In a slim foil, an oil-filled actuator drives a stainless lead screw. This part joins the actuator to the foil's rib, houses the screw's bearings and closes the oil space at the bottom. Heights count from the rib's top face.

- Rib: 12 mm thick, tapped M16 x 1.5 right through.
- Screw: 8 mm journal with an O-ring of 1.5 mm cord at -3, in a 5.6 mm groove.
- Thrust bearings, 16 mm outside: from 6 to 11 and 13.5 to 18.5.
- Gearmotor: M18 x 1 front thread; its end presses on the upper bearing at 18.5.
- Can over the motor: 25 mm outside, mouth at 15.5, sealing bore 22.4 for 6 mm, then M22 x 1 up to 30. Its O-ring has 1 mm cord.
- Oil hose elbow: M3, pointing aft, 7 mm high.
- Lock screw: M4, through the rib's side at -6, onto the M16 thread.

The foil leaves 26 mm across. Thrust reaches 440 N. Oil stands 0.5 bar above the sea at any depth. 12 a year.

The screw's journal turns in this part with sea water at its lower end. Aluminium against stainless would corrode there, so I use phosphor bronze, which also makes a good bearing.

It is a turned piece. Bearing seat, journal bore and both upper threads are cut in one chucking, so that screw and motor line up. The journal bore is 8.1 mm, which squeezes the O-ring by a sixth. Above it an 11 mm chamber lets oil from the M3 port reach bearings and seal.

The bearings drop into a 16.2 mm bore, and the gearmotor is screwed down on them until the screw has no end play. Threadlocker holds it there.

The body is 25 mm, flush with the can. The threads for can and motor lie one inside the other to save length. The wall between them is 1.3 mm at its thinnest, where 440 N gives about 6 MPa. Two flats, 22 mm across, take a spanner, and the hose port sits in one of them. The M16 thread may tighten with that port at any angle, but the elbow reaches 18 mm from the axis and would hit the foil's side, 13 mm away. So shims between body and rib, 1.5 mm at most, bring the port aft, and the lock screw keeps it there.

The part in build123d (millimetres):

```python
"""Pitch head."""

import functools
from typing import NamedTuple
from build123d import *

PITCH = {2: 0.4, 2.5: 0.45, 3: 0.5, 4: 0.7, 5: 0.8, 6: 1, 8: 1.25}  # ISO metric coarse
EDGE = 0.5  # lead-in chamfer
NOTCH_RIB_T = 12
JOURNAL_D = 8.1
PITCH_D, PITCH_NOSE, PITCH_THREAD, PITCH_SEAL, PITCH_MOTOR_THREAD = 25, 16, 22, 22.4, 18
PITCH_BEARING, PITCH_SEAT, SCREW_COLLAR = (8, 16, 5), 6, (14, 2.5)  # an F8-16M thrust bearing of 5 kN each side of the screw's collar
PITCH_CAN = (15.5, 124)
PITCH_HEAD_L = 29.5
PITCH_FLATS = 22
PITCH_FLAT_H = (7, 5)
HOSE_PORT = 3


class Bore(NamedTuple):
    """A round hole. Its place lies at the mouth, with z pointing out of the work."""
    place: Location
    d: float
    depth: float
    pitch: float = 0
    blind: bool = False
    reamed: bool = False
    sink: float = 0
    recess: tuple = ()

    @property
    def core(self):
        return round((self.d - self.pitch) * 20) / 20 if self.pitch else self.d

    @property
    def drilled(self):
        return self.depth + 3 * self.pitch * self.blind


def facing(at, out):
    """A place whose z points along out."""
    return Plane(at, z_dir=out).location


def half_section(*points, along=Axis.Z):
    """The sketch of a turned piece, from corners (diameter, place on the axis[, chamfer])."""
    flat = [(z, d / 2) if along == Axis.X else (d / 2, z) for d, z, *_ in points]
    with BuildSketch() as section:
        Polygon(*flat, align=None)
        for spot, point in zip(flat, points):
            if len(point) > 2:
                chamfer(section.vertices().sort_by_distance(spot)[0], point[2])
    return section.sketch if along == Axis.X else Plane.XZ * section.sketch


def groove(land, floor, middle, width):
    """The four corners of a groove, in rising order."""
    return (land, middle - width / 2), (floor, middle - width / 2), (floor, middle + width / 2), (land, middle + width / 2)


@functools.cache
def drill_body(d, core, depth, drilled, blind, sink, recess):
    mouth = [(sink, 2), (sink, 0), (d, (d - sink) / 2)] if sink else [(recess[0], 2), (recess[0], -recess[1]), (d, -recess[1])] if recess else [(d, 2)]
    if not blind:
        end = [(d, -depth - 1), (0, -depth - 1)]
    else:
        end = [(d, -depth), *([(core, -depth), (core, -drilled)] if drilled > depth else []), (0, -drilled - 0.3 * core)]
    with BuildPart() as body:
        revolve(half_section((0, 2), *mouth, *end), Axis.Z)
    return body.part


def holes(bores):
    return [b.place * drill_body(b.d, b.core, b.depth, b.drilled, b.blind, b.sink, b.recess) for b in bores]


def flats(across, z0, z1):
    """The room of two spanner flats that face +y and -y."""
    with BuildPart() as room:
        with Locations(*[(0, side * across, (z0 + z1) / 2) for side in (1, -1)]):
            Box(2 * across, across, z1 - z0)
    return room.part


COLLAR_Z = PITCH_SEAT + PITCH_BEARING[2]
THRUST_TOP = COLLAR_Z + SCREW_COLLAR[1] + PITCH_BEARING[2]  # the gearmotor is screwed down onto the upper bearing until the screw has no end play
PITCH_GROOVE, PITCH_NECK = PITCH_CAN[0] + 2.7, (PITCH_CAN[0] + 5.5, PITCH_CAN[0] + 7.5)
OIL_ROOM = (11, 1)  # round the journal, under the bearing
HOSE_BORE = Bore(facing((-PITCH_FLATS / 2, 0, PITCH_FLAT_H[0] / 2), (-1, 0, 0)), HOSE_PORT, (PITCH_FLATS - OIL_ROOM[0]) / 2, PITCH[HOSE_PORT])

land, top, seat, relief = PITCH_SEAL - 0.08, THRUST_TOP - EDGE, PITCH_BEARING[1] + 0.2, PITCH_MOTOR_THREAD + 0.2
with BuildPart() as part:
    revolve(half_section((JOURNAL_D, -NOTCH_RIB_T, 0.3), (PITCH_NOSE, -NOTCH_RIB_T, 1), (PITCH_NOSE, -3), (13.8, -3), (13.8, 0), (PITCH_D, 0, 0.3), (PITCH_D, PITCH_CAN[0], 0.3),
                         (land, PITCH_CAN[0]), *groove(land, 20.8, PITCH_GROOVE, 1.4), (land, PITCH_NECK[0]), (20.6, PITCH_NECK[0]), (20.6, PITCH_NECK[1]), (PITCH_THREAD, PITCH_NECK[1]),
                         (PITCH_THREAD, PITCH_HEAD_L, 0.5), (PITCH_MOTOR_THREAD, PITCH_HEAD_L), (PITCH_MOTOR_THREAD, top + 2), (relief, top + 2), (relief, top), (seat, top, 0.3),
                         (seat, PITCH_SEAT), (OIL_ROOM[0], PITCH_SEAT), OIL_ROOM, (JOURNAL_D, OIL_ROOM[1], EDGE)), Axis.Z)
    add(Rot(0, 0, 90) * flats(PITCH_FLATS, 0, PITCH_FLAT_H[0]), mode=Mode.SUBTRACT)
    add(holes([HOSE_BORE]), mode=Mode.SUBTRACT)

result = part.part
```
